The battery hatch of our transfer cart is an 8 mm plate resting on two beams, whose inner edges lie 346 mm either side of the centreline. It has to carry 5 t. Seven stiffeners under it share that, about 7 kN each; I need the five inner ones, 300 a year.

Measure from the underside of the hatch. Each stiffener stands across the cart, midway between two rows of cells 141 mm apart. Cell tops are 66 mm down. The 20 mm poles reach up to 42 mm down, on the rows' centrelines. A cable link crosses your line 277 mm from the centreline, on one side or the other, with its top 42 mm down. On one side a battery lead crosses too, 305 mm out, its top up to 36 mm down. Charging gas collects right under the plate and must get past you towards outlets at 65, 165 and 288 mm either side. Expect acid mist.

The rib must be deep where bending is greatest and shallow where the links cross. I cut it from 25.4 mm S355 plate by laser, so the shape costs nothing extra, then weld it to the hatch and paint it.

It is 680 mm long, which leaves 6 mm to each beam. The middle is 52 mm deep, 14 mm above the cells. Towards the ends it falls to 28 mm, again 14 mm above a link, and 8 mm above the lead. Corners of 60 mm radius ease the change of depth.

Four half-round scallops of 12 mm radius in the top edge, at 65 and 165 mm either side, let the gas through where it gathers. They leave 40 mm of depth. With 7 kN spread along the span, the bare rib sees about 86 MPa at the inner scallops, before counting any help from the plate.

The model, in CadQuery:

```python
"""Hatch rib. It lies between two rows of poles; its shallow ends clear the links, and charging gas passes through its scallops."""

import cadquery as cq

T25 = 25.4
HATCH_RIB = [(340, 0), (340, -20), (332, -28), (255, -28), (195, -52)]
GAS_WAY = 24
VENT_TUBE_XS = (-288, -165, -65, 65, 165, 288)


def symmetric(half):
    return [*half, *[(-x, y) for x, y in reversed(half)]]


scallops = (
    cq.Workplane("XY")
    .pushPoints([(x, 0) for x in VENT_TUBE_XS[1:-1]])
    .circle(GAS_WAY / 2)
    .extrude(T25)
)

rib = (
    cq.Workplane("XY")
    .polyline(symmetric(HATCH_RIB))
    .close()
    .extrude(T25)
    .edges("|Z")
    .filter(lambda e: abs(e.Center().x) < HATCH_RIB[-2][0] + 1)
    .fillet(60)
    .cut(scallops)
)

result = rib
```
